Two ultrasonic sensors under the nose of an orchard machine measure the distance to the trees. Grass, twigs and spray hit them all day. Each needs a guard round its front.

- The sensor is a barrel threaded M30 × 1.5. It passes through a 3 mm bracket and stands 18 mm out in front of it.
- The bracket's face round the hole is a disc of 60 mm diameter.
- The sensor has a nut behind the bracket but none in front. It must be clamped firmly.
- Sound must leave freely within 10° outward from the rim of the sensor's face.
- A branch may press on the guard's mouth from the side with 200 N.
- 50 a year.

The sensor lacks a front nut, so the guard becomes one. Its base is 12 mm thick with an M30 × 1.5 thread, eight turns, and clamps the bracket against the nut behind. The sensor's face then stands 6 mm proud of the base, inside the tube.

The guard is 58 mm across, just within the bracket's disc, and 76 mm long. That puts 58 mm of tube in front of the sensor to keep twigs off. With a 54 mm bore, a line from the sensor's rim to the mouth opens at 11.7°, so the sound passes.

I turn it from 6061 aluminium bar; thread, base and tube are all round about one axis. The wall is 2 mm. A 200 N side load on the mouth makes under 3 MPa where the tube meets the base, but it bends the open rim under the branch far more. If 20 mm of the tube's length carries it as a ring, that is roughly 0.24 × 200 × 28 / (20 × 2² / 6), about 100 MPa. 6061 in temper T6 yields at 240 MPa, so 2 mm holds; 1 mm would see four times the stress and dent. The outer edges are broken, and the part is tumbled and anodised.

The part in CadQuery (millimetres):

```python
"""Sonar horn."""

import cadquery as cq

SONAR_THREAD = 30
HORN = (58, 76, 2)
HORN_BASE = 12

(d, length, wall), thread = HORN, SONAR_THREAD / 2

result = (
    cq.Workplane("XZ")
    .polyline([
        (thread, 0),
        (d / 2 - 1, 0),
        (d / 2, 1),
        (d / 2, length - 0.5),
        (d / 2 - 0.5, length),
        (d / 2 - wall, length),
        (d / 2 - wall, HORN_BASE),
        (thread, HORN_BASE),
    ])
    .close()
    .revolve(360, (0, 0, 0), (0, 1, 0))
)
```
